- Carries a welding torch and its crash sensor ahead of a robot's tool flange.
- Datum: tool axis on the adapter's front face; x forward, z up, everything symmetrical about the xz plane.
- Adapter: 6.6 mm holes at z -31 and -43, for M6 screws that come from behind. Two of the screws that hold the adapter itself stand 8 mm proud of its front face at y ±20, z -34.6, on collars 17 mm across, which leave 23 mm between them.
- Sensor: mounts by its front face at x 128, with M6 threads at z -36 and -52. Its body fills x 70 to 128, z -14 to -60, and is 42 mm wide. A 54 mm torch clamp begins at x 140.
- The torch cable's coupling lies on the axis, 27 mm across, from x 3 to 75.
- A teaching gauge is fixed with one M6 screw from below, near x 46.
- Load: up to 34 N m of bending when the torch hits something. The torch's tip must stay where it was taught.
- Spatter and heat. 400 a year.

The sensor is held by its front face, so the bracket has to pass under it and come up again ahead of it. That is a flat hook, and I cut it in one piece by laser from 20 mm S355. There is no bend or weld to spring or distort, and the tip keeps its place.

The front leg rises against the sensor's face to z -28, which is 1 mm lower than the underside of the torch clamp ahead of it. The bar is 12 mm thick and passes 8 mm below the sensor's body. Two 6.6 mm holes in the leg take the sensor's screws.

The rear end is 26 mm high, with two M6 threads 12 mm deep for the screws from the adapter.

The weakest place is the leg at the sensor's screw holes: (20 - 6.6) x 12² / 6 = 322 mm³, so 34 N m gives about 106 MPa, well under the 345 at which this plate yields. The part is blackened, as paint would burn here.

The part in OpenSCAD (millimetres):

```openscad
/* Torch bracket, drawn lying flat. x is 122 more than in the brief, y is the brief's z,
   and the thickness runs along z from 0 to 20, with the plane of symmetry at z = 10. */

$fn = 96;

PITCH = 1;    // M6
CLEAR = 6.6;  // M6
DRILL_POINT = tan(20) / 2;

BRACKET_X = 122;
BRACKET_BAR = 12;
BRACKET_OUT = -80;
SENSOR_END = 250;
THICKNESS = 20;
BRACKET_SCREWS = [-31, -43];
SENSOR_SCREWS = [-36, -52];
GAUGE_SCREW_X = 168;  // for the teaching gauge

TORCH_BRACKET = [
    [BRACKET_X, -24, 1],
    [BRACKET_X, -50, 1],
    [154, BRACKET_OUT, 10],
    [SENSOR_END + BRACKET_BAR, BRACKET_OUT, 10],
    [SENSOR_END + BRACKET_BAR, -28, 1],
    [SENSOR_END, -28, 1],
    [SENSOR_END, BRACKET_OUT + BRACKET_BAR, 5],
    [163, BRACKET_OUT + BRACKET_BAR, 10],
    [142, -44, 8],
    [142, -24, 4]
];

function xy(p) = [p[0], p[1]];
function unit(v) = v / norm(v);

// The arc that rounds the corner between two neighbours.
function corner_arc(before, here, after) =
    let (
        p = xy(here),
        r = here[2],
        a = unit(xy(before) - p),
        b = unit(xy(after) - p),
        centre = p + (a + b) * r / abs(cross(a, b)),
        side = sign(cross(b, a)),  // negative in a hollow corner
        first = atan2(a[0], -a[1]),
        turn = side * (180 - acos(a * b)),
        steps = ceil($fn * abs(turn) / 360)
    )
    [for (k = [0 : steps])
        let (t = first + turn * k / steps)
        centre + side * r * [cos(t), sin(t)]];

// The outline of a polygon of [u, v, radius] with its corners rounded.
function filleted(corners) =
    let (n = len(corners))
    [for (i = [0 : n - 1])
        each corner_arc(corners[(i + n - 1) % n], corners[i], corners[(i + 1) % n])];

// Holes go down along -z from the origin.
module drill(d, depth) {
    rotate_extrude()
        polygon([[0, 0.5], [0, -depth - DRILL_POINT * d], [d / 2, -depth], [d / 2, 0.5]]);
}

module tap(d, depth) {
    core = d - PITCH;
    deep = depth + 2.5 * PITCH;
    rotate_extrude()
        polygon([
            [0, 0.5],
            [0, -deep - DRILL_POINT * core],
            [core / 2, -deep],
            [core / 2, -depth],
            [d / 2, -depth],
            [d / 2, 0.5]
        ]);
}

difference() {
    linear_extrude(THICKNESS)
        polygon(filleted(TORCH_BRACKET));

    for (y = BRACKET_SCREWS)
        translate([BRACKET_X, y, THICKNESS / 2])
            rotate([0, -90, 0])
                tap(6, 12);

    for (y = SENSOR_SCREWS)
        translate([SENSOR_END + BRACKET_BAR, y, THICKNESS / 2])
            rotate([0, 90, 0])
                drill(CLEAR, BRACKET_BAR + 1);

    translate([GAUGE_SCREW_X, BRACKET_OUT, THICKNESS / 2])
        rotate([90, 0, 0])
            tap(6, BRACKET_BAR + 2);
}
```
